Job: hold a cabinet door at 105 degrees, so that it can't swing on into the wall beside it.

Seen from above with the door shut, measured from the hinge axis:
- A pin on the door stands 222 mm to the left and 2 mm back.
- A fixed pin on the cabinet's sill stands 222 mm to the left and 45 mm back.
- Both pins have 6 mm shoulders that leave 4.4 mm of height for this part.
- Behind the door pin the way is free for 700 mm, through a tunnel 400 mm wide under the laser. The tunnel's painted floor lies 7.6 mm below this part.

The door's free edge is 516 mm from the hinge, and somebody may push it there with 100 N when it is fully open. This part works each time the door moves and gets no grease. 150 a year.

The pins are 43 mm apart with the door shut and 380.3 mm apart at 105 degrees. A flat bar with a hole at one end and a long slot covers that change without a second link, and its tail disappears into the tunnel.

The hole turns on the door pin. The slot runs from 37 to 383.3 mm from it, so its far end meets the 6 mm fixed pin just as the door reaches 105 degrees. At the shut end 3 mm remain free, so the latch and not the stay decides where the door closes. Hole and slot are 6.5 mm wide.

When open, the stay pulls 119 mm from the hinge axis, so 100 N at the edge becomes 434 N. Beside the slot, two webs of 6.25 x 3.04 mm carry it at 11 MPa.

It is laser cut from 304 and left bare, since paint would scrape off in the slot.

With the door shut, 350 mm of tail overhang the fixed pin, and the 1.36 mm of play under the door pin's head let its end sink by about 9 mm. The floor is only 7.6 mm below, so on bare paint the end would scrape as the door closes. The floor's designer is therefore asked for a self-adhesive nylon wear strip, 36 mm wide and 1 mm thick, in line with the two pins and from 300 to 400 mm behind the shut door's pin. Its top lies 7.6 - 1 = 6.6 mm below the stay, so the end comes down on it about 379 mm behind that pin and slides on nylon for the last 14 mm, to 393 mm.

The model, in CadQuery:

```python
"""Door stay. Turns on the door and slides under the laser; the end of its slot stops the open door.

The origin is the middle of the door pin's hole, on the underside; the slot runs along y, which points back when the door is shut.
The places of hinge and pins below are measured from the cabinet's middle and front.
"""

import math

import cadquery as cq

SHEET_3 = 3.04
HINGE_X = 252
HINGE_Y = 170
HINGE_PIN = 6
HINGE_PLAY = 0.5
DOOR_OPEN = 105
STAY_X, STAY_Y, STAY_W = 30, (172, 215), 19  # the pins on door and sill

angle = math.radians(DOOR_OPEN)
dx, dy = STAY_X - HINGE_X, STAY_Y[0] - HINGE_Y
opened = (
    HINGE_X + dx * math.cos(angle) - dy * math.sin(angle),
    HINGE_Y + dx * math.sin(angle) + dy * math.cos(angle),
)
near, far = STAY_Y[1] - STAY_Y[0] - HINGE_PIN, round(math.dist(opened, (STAY_X, STAY_Y[1])) + HINGE_PIN / 2, 1)

stay = (
    cq.Workplane("XY")
    .center(0, far / 2)
    .slot2D(far + STAY_W, STAY_W, 90)
    .extrude(SHEET_3)
    .faces(">Z")
    .workplane(origin=(0, 0, SHEET_3))
    .hole(HINGE_PIN + HINGE_PLAY)
    .center(0, (near + far) / 2)
    .slot2D(far - near, HINGE_PIN + HINGE_PLAY, 90)
    .cutThruAll()
)

result = stay
```
